Wet, cold fingers must open this closure on deck to reach a camera's USB sockets, and it must keep out 6 bar of sea for weeks. If it sticks, a bar should help. It also needs a place for a lanyard.

It screws into an aluminium ring whose outer face is the datum. The ring has an M32 × 1.5 thread to a depth of 9.5 mm, its mouth chamfered to 34.4 mm, then a relief, and from 13.2 to 26 mm a smooth bore of 29 mm. The sockets begin 25 mm down. On the face, screw heads leave a circle of 45 mm free.

A relief valve goes into the inner end: M8 thread, 12 mm long, with a sealing head of 12 by 2 mm. It opens at 1 bar, and its gas must reach the sea. Plan on 40 a year.

Acetal doesn't corrode or seize in an aluminium thread, and it turns well. It does grow by about 0.2 mm when wet and warm, so the thread's crest is 0.2 mm under size and the nose 0.3 mm under the bore. The flanks, which the program doesn't draw, need room too: a normal thread can have as little as 0.03 mm of play there and would bind, so cut this one with its pitch diameter 0.4 mm under size, at 30.63 mm.

The nose is 22 mm long, so the valve's head ends at 24 mm, short of the sockets. Its O-ring, 2 mm cord in a 25.8 mm groove, lies 16.5 mm down in the smooth bore, beyond the thread, and is squeezed by 20%.

The sea pushes with 0.6 × 660 mm² = 396 N. The 38 mm flange takes that on the ring's face at about 2 MPa.

For grip there is a bar, 35 mm long, 10 wide and 10 high, with rounded edges. A 5 mm cross hole takes a lanyard or a tommy bar. A 4 mm passage from the valve ends in the same hole, so the gas leaves there.

CAD program (build123d, mm):

```python
"""Plug. Its flange bears on z = 0."""

from build123d import *

LEAD_IN = 0.6
SEAL_LEAD_IN = 1
PLUG_THREAD = 32
PLUG_THREAD_L = 9.5
RELIEF_W = 2.5
RECESS_D = 29
PLUG_D = 38
PLUG_T = 3
PLUG_NOSE_L = 22
PLUG_RELIEF_D = 29.4
PLUG_PLAY = 0.3
CREST_PLAY = 0.2
PLUG_GROOVE_D = 25.8
PLUG_GROOVE_W = 2.65
PLUG_GROOVE_AT = 16.5
GRIP_L, GRIP_W, GRIP_H, GRIP_R, GRIP_EDGE_R, GRIP_HOLE, GRIP_SINK = 35, 10, 10, 2.5, 1, 5, 7
VALVE_D = 8
VALVE_HOLE_L = 18
VALVE_OUTLET = 4
BASE = (Align.CENTER, Align.CENTER, Align.MIN)
TOP = (Align.CENTER, Align.CENTER, Align.MAX)


def turned(profile):
    """A body of revolution about z, from its (radius, z) corners."""
    with BuildPart() as part:
        with BuildSketch(Plane.XZ):
            Polygon(*profile, align=None)
        revolve(axis=Axis.Z)
    return part.part


def rims(part, radius, *heights):
    return [e for e in part.edges().filter_by(GeomType.CIRCLE) if abs(e.radius - radius) < 0.01 and any(abs(e.arc_center.Z - z) < 0.01 for z in heights)]


def groove(root_d, outer_d, start, width):
    return turned([(root_d / 2, start), (outer_d / 2, start), (outer_d / 2, start + width), (root_d / 2, start + width)])


nose, crest = RECESS_D - PLUG_PLAY, PLUG_THREAD - CREST_PLAY
with BuildPart() as plug:
    Cylinder(PLUG_D / 2, PLUG_T, align=BASE)
    Cylinder(GRIP_L / 2, PLUG_T + GRIP_H, align=BASE)
    Cylinder(crest / 2, PLUG_THREAD_L, align=TOP)
    Cylinder(nose / 2, PLUG_NOSE_L, align=TOP)
    fillet(rims(plug, GRIP_L / 2, PLUG_T + GRIP_H), GRIP_R)
    chamfer(rims(plug, PLUG_D / 2, PLUG_T), LEAD_IN)
    chamfer(rims(plug, crest / 2, -PLUG_THREAD_L) + rims(plug, nose / 2, -PLUG_NOSE_L), SEAL_LEAD_IN)
    add(groove(PLUG_RELIEF_D, PLUG_D, -RELIEF_W, RELIEF_W), mode=Mode.SUBTRACT)
    add(groove(PLUG_GROOVE_D, PLUG_D, -PLUG_GROOVE_AT - PLUG_GROOVE_W, PLUG_GROOVE_W), mode=Mode.SUBTRACT)
    with BuildSketch(Plane.XZ) as grip:
        with Locations((0, PLUG_T)):
            Rectangle(2 * PLUG_D, 2 * PLUG_NOSE_L, align=(Align.CENTER, Align.MAX))
            Rectangle(GRIP_W, GRIP_H, align=(Align.CENTER, Align.MIN))
        fillet(grip.vertices().filter_by(lambda v: abs(v.X) < GRIP_W), GRIP_EDGE_R)
    extrude(amount=PLUG_D, both=True, mode=Mode.INTERSECT)
    with Locations(*(Plane((side * GRIP_W / 2, 0, PLUG_T + GRIP_H / 2), (0, 0, 1), (side, 0, 0)) for side in (-1, 1))):  # for a lanyard or a tommy bar
        CounterSinkHole(GRIP_HOLE / 2, GRIP_SINK / 2, GRIP_W, counter_sink_angle=90)
    with Locations((0, 0, -PLUG_NOSE_L)):
        Cylinder(VALVE_D / 2, VALVE_HOLE_L, align=BASE, mode=Mode.SUBTRACT)
        Cylinder(VALVE_OUTLET / 2, PLUG_NOSE_L + PLUG_T + GRIP_H / 2, align=BASE, mode=Mode.SUBTRACT)

result = plug.part
```
